Housing of an air-driven two-jaw gripper: it guides the jaws and is the cylinder for two opposed pistons. Millimetres from its centre; x right, y along travel, z up.

- Four shafts along y at x ±17.78, z ±11.43; at each end an 11.15x6.35 press-in bushing behind a 12.79x2.38 wiper.
- Piston seals run in 23.81 on the y axis. Caps of 25.12, at y ±21.8 to ±26.1, sit under 26x1.2 internal rings.
- Pinion 16.8x6.35 about x, on a 4.76 dowel, under a 17.09 cap at x 21.9 to 24.3 with a spiral ring.
- Top #10-32 ports: (0, 0) opens; (8.1, 21.3) feeds both rod chambers; 7 bar.
- Top #4-40 bracket holes: (-9, 13.8), (-9, -22.2).
- Host #10-32: underside (±8.89, ±12.7), left y ±19.05. Dowels 4.76: underside y ±19.05, left ±9.53.
- Jaws close to 59.15 apart and bring 28 N m each.
- Coolant, 120 °C; 1,000 yearly.

The body is a block of 6061-T6, 50.8 x 57.15 x 38.1 mm, milled from bar. Its length leaves 1 mm to each closed jaw. It is hard anodised, so the piston seals run on the bore itself.

The cylinder and the four shaft ways go right through. They are bored in one set-up, which keeps each pair of bushings in line. The ways are 11.08 mm, a press fit of 0.07 mm.

Each end of the cylinder steps from 26 to 25.2, 24.6 and 23.81 mm. A seal passes the ring groove and the air feed loose, and a 20 degree lead-in then squeezes it.

The pinion's pocket, 17.1 mm across, lies in the right side and breaks into both shaft ways there, so the teeth can meet. A gallery at x 8.1, z 14.1 joins the two rod chambers. Only 0.7 mm of wall remains between the axle's seat and the cylinder.

The part in FreeCAD (millimetres):

```python
"""Body."""

import math

import FreeCAD as App
import Part
from FreeCAD import Vector


def plane(origin, x, z):
    x, z = Vector(*x), Vector(*z)
    return App.Placement(Vector(*origin), App.Rotation(x, z.cross(x), z, "ZXY"))


def shifted(face, x, y, z):
    return face * App.Placement(Vector(x, y, z), App.Rotation())


INCH = 25.4
# Threads: major, pitch, drill
NO_10 = (0.190 * INCH, INCH / 32, 4.0)
NO_6 = (0.138 * INCH, INCH / 32, 2.7)
NO_4 = (0.112 * INCH, INCH / 40, 2.2)
# Tapped holes: thread, full, drilled, mouth
# Reamed holes: d, drill, depth, drilled, mouth
TAP_LEAD = 1.5  # pitches by which a bottoming tap runs past the full thread
DRILL_ANGLE, LEAD_ANGLE = 118, 30  # a drill's point; lead-in on shafts and for press fits
SEAL_LEAD_ANGLE, SEAL_LEAD_R = 20, 1  # ISO 3601-2 lead-in of a bore that squeezes an O-ring, and the radius where it runs in
EDGE, MOUTH = 0.2, 0.3  # broken edges; chamfer at a seat's mouth
WIDTH, HEIGHT = 2 * INCH, 1.5 * INCH
BODY_L = 2.25 * INCH
SHAFT_X, SHAFT_Z = 0.7 * INCH, 0.45 * INCH
BUSH_D = 0.439 * INCH
BUSH_PRESS = 0.07
SHAFT_WAY_D = BUSH_D - BUSH_PRESS  # one H7 bore right through holds both bushings in line
WIPER_SEAT_D = INCH / 2
WIPER_L = 3 / 32 * INCH
BORE_D = 15 / 16 * INCH
CAP_SEAT_D, CAP_SEAT_DEPTH = 25.2, 7
RELIEF_D, RELIEF_DEPTH = 24.6, 8.8  # the feed opens here, clear of the piston's seal, whose lead-in lies beyond
RING_BORE_D, RING_GROOVE_D, RING_GROOVE_W, RING_LIP = 26, 27.2, 1.3, 1.3
AXLE_D = 3 / 16 * INCH
AXLE_IN = 2.2
AXLE_SEAT = (AXLE_D - 0.02, 4.5, AXLE_IN, 2.7, 5.1)
POCKET_D, POCKET_DEPTH = 17.1, 10.1
LID_RING_BORE_D, LID_GROOVE_D, LID_GROOVE_W, LID_LIP = 11 / 16 * INCH, 18.2, 0.56, 0.65  # light spiral ring; its bore is wider than the seal
CLOSE_PORT = (NO_10, 4.8, 7.2, 5.3)
OPEN_PORT = (NO_10, 4.8, 8, 5.3)  # into the cylinder, between the pistons' seals
PORT_X, PORT_Y = 8.1, 21.3
FEED_D, FEED_DEPTH = 2, 13
GALLERY_Z = 14.1
CROSS_HOLE = (NO_6, 4, 7, 3.9)
GALLERY = ((*NO_6[:2], 2.8), 3.5, BODY_L / 2 + 0.5, 3.9)  # drilled from both ends and plugged
LEDGE_X, LEDGE_DEPTH, LEDGE_CHAMFER = -4.4, 0.4, 0.3
SENSOR_HOLE, SENSOR_POINTS = (NO_4, 4.5, 6.5, 3.1), [(-9, 13.8), (-9, -22.2)]
MOUNT_HOLE, SIDE_HOLE = (NO_10, 5.9, 8.3, 5.3), (NO_10, 7.5, 10, 5.3)
MOUNT_DOWEL = (3 / 16 * INCH + 0.02, 4.5, 4.6, 5.2, 5.1)
MOUNT_X, MOUNT_Y, MOUNT_DOWEL_Y = 0.35 * INCH, 0.5 * INCH, 0.75 * INCH
SIDE_MOUNT_Y, SIDE_DOWEL_Y = 0.75 * INCH, 3 / 8 * INCH
DRILL_POINT = 0.5 / math.tan(math.radians(DRILL_ANGLE / 2))  # times the diameter
LEAD, SEAL_LEAD = (1 / math.tan(math.radians(angle)) for angle in (LEAD_ANGLE, SEAL_LEAD_ANGLE))  # length of a lead-in, times its width
CAP_LEAD, PISTON_LEAD = (RING_BORE_D, CAP_SEAT_D, RING_LIP + RING_GROOVE_W), (RELIEF_D, BORE_D, RELIEF_DEPTH)
LID_LEAD = (LID_RING_BORE_D, POCKET_D, LID_LIP + LID_GROOVE_W)
TOP, BOTTOM = (plane((0, 0, s * HEIGHT / 2), (1, 0, 0), (0, 0, s)) for s in (1, -1))
NEAR, FAR = (plane((0, s * BODY_L / 2, 0), (1, 0, 0), (0, s, 0)) for s in (-1, 1))
LEFT, RIGHT = (plane((s * WIDTH / 2, 0, 0), (0, 1, 0), (s, 0, 0)) for s in (-1, 1))
SHAFT_POINTS = [(-SHAFT_X, -SHAFT_Z), (SHAFT_X, -SHAFT_Z), (SHAFT_X, SHAFT_Z), (-SHAFT_X, SHAFT_Z)]
MOUNT_POINTS = [(-MOUNT_X, -MOUNT_Y), (MOUNT_X, -MOUNT_Y), (MOUNT_X, MOUNT_Y), (-MOUNT_X, MOUNT_Y)]
MOUNT_DOWEL_POINTS = [(0, -MOUNT_DOWEL_Y), (0, MOUNT_DOWEL_Y)]
SIDE_POINTS, SIDE_DOWEL_POINTS = ([(-y, 0), (y, 0)] for y in (SIDE_MOUNT_Y, SIDE_DOWEL_Y))
OPEN_POINT, CLOSE_POINT, PLUG_POINT = (0, 0), (PORT_X, PORT_Y), (PORT_X, -PORT_Y)
NEAR_GALLERY, FAR_GALLERY = (PORT_X, GALLERY_Z), (PORT_X, -GALLERY_Z)


def half_section(rows, rounded=()):
    """Half the section of a round shape about Z, from rows of (diameter, z). The rounded ones are where a seal's lead-in runs in."""
    points = [Vector(d / 2, 0, z) for d, z in rows]
    edges, last = [], points[0]
    for i, corner in enumerate(points[1:], 1):
        if rows[i] in rounded:
            before = (last - corner).normalize()
            after = (points[i + 1] - corner).normalize()
            half = before.getAngle(after) / 2
            start = corner + before * (SEAL_LEAD_R / math.tan(half))
            end = corner + after * (SEAL_LEAD_R / math.tan(half))
            middle = corner + (before + after).normalize() * (SEAL_LEAD_R / math.sin(half) - SEAL_LEAD_R)
            edges += [Part.LineSegment(last, start).toShape(), Part.Arc(start, middle, end).toShape()]
            last = end
        else:
            edges.append(Part.LineSegment(last, corner).toShape())
            last = corner
    edges.append(Part.LineSegment(last, points[0]).toShape())
    return Part.Face(Part.Wire(edges))


def bore(shape, face, points, rows, rounded=()):
    """Cuts a stepped hole, given as rows of (diameter, depth), at each point of a face."""
    closed = [(0, 0), *rows] + ([(0, rows[-1][1])] if rows[-1][0] else [])
    section = half_section([(d, -depth) for d, depth in closed], [(d, -depth) for d, depth in rounded])
    cutter = section.revolve(Vector(0, 0, 0), Vector(0, 0, 1), 360)
    cutters = [cutter.transformed(shifted(face, x, y, 0).toMatrix()) for x, y in points]
    return shape.cut(cutters).removeSplitter()


def mouth(d, width, slope=1, at=0):
    return [(d + 2 * width, at), (d, at + width * slope)]


def seal_lead(wide, narrow, at):
    return mouth(narrow, (wide - narrow) / 2, SEAL_LEAD, at)


def drilled(d, depth):
    return [(d, depth), (0, depth + DRILL_POINT * d)]


def tapped(hole, slope=1):
    (d, pitch, core), full, drill_depth, mouth_d = hole
    depth = full + TAP_LEAD * pitch
    return [*mouth(d, (mouth_d - d) / 2, slope), (d, depth), (core, depth), *drilled(core, drill_depth)]


def reamed(hole):
    d, drill, depth, drill_depth, mouth_d = hole
    return [*mouth(d, (mouth_d - d) / 2), (d, depth), (drill, depth), (drill, drill_depth)]


def groove(d, floor_d, middle, width):
    """Rows of a groove in a round face of diameter d."""
    return [(d, middle - width / 2), (floor_d, middle - width / 2), (floor_d, middle + width / 2), (d, middle + width / 2)]


cap_lead, piston_lead, lid_lead = (seal_lead(*sizes) for sizes in (CAP_LEAD, PISTON_LEAD, LID_LEAD))
body = Part.makeBox(WIDTH, BODY_L, HEIGHT, Vector(-WIDTH / 2, -BODY_L / 2, -HEIGHT / 2))
body = body.cut(Part.makeBox(WIDTH, 2 * BODY_L, 2 * LEDGE_DEPTH, Vector(LEDGE_X - WIDTH, -BODY_L, HEIGHT / 2 - LEDGE_DEPTH)))
body = body.makeChamfer(EDGE, [e for e in body.Edges if abs(e.CenterOfMass.x - LEDGE_X) > EDGE])
corner = Part.Face(Part.makePolygon([
    Vector(LEDGE_X, -BODY_L, HEIGHT / 2 - LEDGE_CHAMFER),
    Vector(LEDGE_X + LEDGE_CHAMFER, -BODY_L, HEIGHT / 2),
    Vector(LEDGE_X, -BODY_L, HEIGHT / 2),
    Vector(LEDGE_X, -BODY_L, HEIGHT / 2 - LEDGE_CHAMFER)]))
body = body.cut(corner.extrude(Vector(0, 2 * BODY_L, 0)))
# Pocket for the pinion and its cap, with the ring's bore and groove, the seal's lead-in and the axle's seat
body = bore(body, RIGHT, [(0, 0)], [
    *mouth(LID_RING_BORE_D, EDGE), *groove(LID_RING_BORE_D, LID_GROOVE_D, LID_LIP + LID_GROOVE_W / 2, LID_GROOVE_W)[:-1],
    *lid_lead, (POCKET_D, POCKET_DEPTH)], rounded=[lid_lead[-1]])
body = bore(body, shifted(RIGHT, 0, 0, -POCKET_DEPTH), [(0, 0)], reamed(AXLE_SEAT))
# Cylinder and shaft ways run right through
body = bore(body, NEAR, [(0, 0)], [(BORE_D, 0), (BORE_D, BODY_L)])
body = bore(body, NEAR, SHAFT_POINTS, [(SHAFT_WAY_D, 0), (SHAFT_WAY_D, BODY_L)])
for end, gallery in ((NEAR, NEAR_GALLERY), (FAR, FAR_GALLERY)):
    # The ring's bore and groove, the cap's seat behind its lead-in, the relief for the feed, and the piston's lead-in
    body = bore(body, end, [(0, 0)], [
        *mouth(RING_BORE_D, MOUTH, LEAD), *groove(RING_BORE_D, RING_GROOVE_D, RING_LIP + RING_GROOVE_W / 2, RING_GROOVE_W)[:-1],
        *cap_lead, (CAP_SEAT_D, CAP_SEAT_DEPTH), (RELIEF_D, CAP_SEAT_DEPTH), *piston_lead, (BORE_D, BODY_L / 2)],
        rounded=[cap_lead[-1], piston_lead[-1]])
    # Wiper seats; the bushings are pressed flush with their floors
    body = bore(body, end, SHAFT_POINTS, [
        *mouth(WIPER_SEAT_D, MOUTH, LEAD), (WIPER_SEAT_D, WIPER_L), *mouth(SHAFT_WAY_D, MOUTH, LEAD, WIPER_L)])
    body = bore(body, end, [gallery], tapped(GALLERY, LEAD))
# Ports and their feeds into the cylinder
body = bore(body, TOP, [OPEN_POINT], tapped(OPEN_PORT))
body = bore(body, TOP, [CLOSE_POINT], tapped(CLOSE_PORT))
body = bore(body, TOP, [PLUG_POINT], tapped(CROSS_HOLE))
body = bore(body, TOP, [CLOSE_POINT, PLUG_POINT], [(FEED_D, 0), *drilled(FEED_D, FEED_DEPTH)])
body = bore(body, shifted(TOP, 0, 0, -LEDGE_DEPTH), SENSOR_POINTS, tapped(SENSOR_HOLE))
# Mounting patterns
for face, hole, screws, dowels in ((BOTTOM, MOUNT_HOLE, MOUNT_POINTS, MOUNT_DOWEL_POINTS), (LEFT, SIDE_HOLE, SIDE_POINTS, SIDE_DOWEL_POINTS)):
    body = bore(body, face, screws, tapped(hole))
    body = bore(body, face, dowels, reamed(MOUNT_DOWEL))

result = body
Part.show(result)
```
